Between a drone's frame and each of its two landing hoops there is a 20 mm gap to fill with a firm seat.

1. The frame's flat underside is 31 mm above the hoop's axis. It has M4 threads at 25 mm either side of the centre across the aircraft, and 15 mm fore and aft. Over the front hoop it backs the seat's full depth only to 30 mm either side of the centre; from there to 56 mm it is a strip 5 mm wide along the front edge. Over the rear hoop it has a pocket that reaches 55 mm either side of the centre and is up to 30 mm wide fore and aft.
2. The hoop is a 22 mm round tube, level and running across. A clamp below it is drawn up by M4 bolts through this part.
3. A hard landing pushes up with an estimated 3.6 kN.
4. The part fills an opening in the hull that is 40.6 mm wide fore and aft. At both ends of the front one, 60 mm from the centre, the hull's skin is to be held by an M3 screw, 8 mm aft of the hoop's axis and 23 mm above it.
5. Wet, -20 to +50 °C. Make 600 a year.

Over a bed 22 mm wide and 120 mm long, 3.6 kN presses with only 1.4 MPa on average, but the hoop bends and bears harder toward the ends. On the front hoop these stand 30 mm past the frame's full depth, so there the seat bends too. With 1.8 kN at each tip, and no help from the frame's 5 mm strip, the moment is 54 N m. The hollow section has about 22 100 mm^4 and its neutral axis 19 mm under the top, which gives 46 MPa of compression at the top and 29 MPa of tension at the foot. Moist PA6-GF30 bears about 110 MPa at 23 °C and some 70 MPa at 50 °C, so metal would be wasted weight. I mould it in PA6-GF30, 120 x 40 mm.

A solid block would sink and warp, so it is hollow and open at the top, with 3 mm side walls and 4.2 mm ends. The wall follows the round bed underneath. Four bosses stand round the M4 bolts and carry the clamping force straight up to the frame, and two cross ribs tie them to the side walls.

The bed stops 0.3 mm short of the tube's middle, so the clamp closes on the hoop and not on this part. All upright walls have draft. The ends are thicker because, on the front hoop, each takes a heat-set insert for the hull's screw. Those two holes lie across the draw, and drilling them saves two slides in the mould.

CAD program (CadQuery, mm):

```python
"""Gear saddle. Heights count from the ground: the hoop's axis lies along x at z = 337, and +y is aft."""

import cadquery as cq

CLEAR = {2.5: 2.9, 3: 3.4, 4: 4.5, 5: 5.5}
FLANK_SCREW_Y, FLANK_SCREW_Z = 8, 360  # into the front saddle
SADDLE_W = 60
SADDLE_L = 20
SADDLE_TOP = 368
CLAMP_GAP = 0.3
GEAR_BOLTS = [(x, y) for x in (-25, 25) for y in (-15, 15)]
HOOP_D = 22
HOOP_Z = 337
SADDLE_FOOT, SADDLE_WALL, SADDLE_END, INSERT_HOLE = HOOP_Z + CLAMP_GAP, 3, 4.2, 4


def oblong(length, width, radius, z):
    return cq.Sketch().rect(length, width).vertices().fillet(radius).moved(cq.Location(cq.Vector(0, 0, z)))


def tapered(length, width, radius, foot, top, by):
    """A rounded block, full size at the top and drawn in by `by` at the foot."""
    return (
        cq.Workplane("XY")
        .placeSketch(
            oblong(length - 2 * by, width - 2 * by, radius - by, foot),
            oblong(length, width, radius, top),
        )
        .loft(ruled=True)
    )


def hoop_bed(d):
    return cq.Workplane("YZ", origin=(-70, 0, HOOP_Z)).circle(d / 2).extrude(140)


def bolt_cones(d, end_d):
    cone = cq.Solid.makeCone(d / 2, end_d / 2, SADDLE_TOP - SADDLE_FOOT)
    return (
        cq.Workplane("XY", origin=(0, 0, SADDLE_FOOT))
        .pushPoints(GEAR_BOLTS)
        .eachpoint(lambda loc: cone.moved(loc))
    )


def saddle_outside():
    return tapered(2 * SADDLE_W, 2 * SADDLE_L, 7, SADDLE_FOOT, SADDLE_TOP, 0.45).cut(hoop_bed(HOOP_D))


def saddle_moulding():
    top, foot, wall = SADDLE_TOP, SADDLE_FOOT, SADDLE_WALL
    rib = (
        cq.Workplane("XY", origin=(0, 0, foot))
        .rect(2.6, 2 * SADDLE_L)
        .workplane(offset=top - foot)
        .rect(2.6 - 2 * 0.35, 2 * SADDLE_L - 2 * 0.35)
        .loft(ruled=True)
    )
    room = (
        tapered(2 * (SADDLE_W - SADDLE_END), 2 * (SADDLE_L - wall), 4, foot + wall, top, 0.45)
        .cut(hoop_bed(HOOP_D + 2 * wall))
        .cut(bolt_cones(10, 9.2))
    )
    for x, y in GEAR_BOLTS:
        if y > 0:
            room = room.cut(rib.translate((x, 0, 0)))
    return saddle_outside().cut(room).cut(bolt_cones(CLEAR[4], CLEAR[4] + 0.6))


saddle = saddle_moulding()
for x in (50, -SADDLE_W):
    saddle = saddle.cut(
        cq.Workplane("YZ", origin=(x, FLANK_SCREW_Y, FLANK_SCREW_Z))
        .circle(INSERT_HOLE / 2)
        .extrude(SADDLE_W - 50)
    )

result = saddle
```
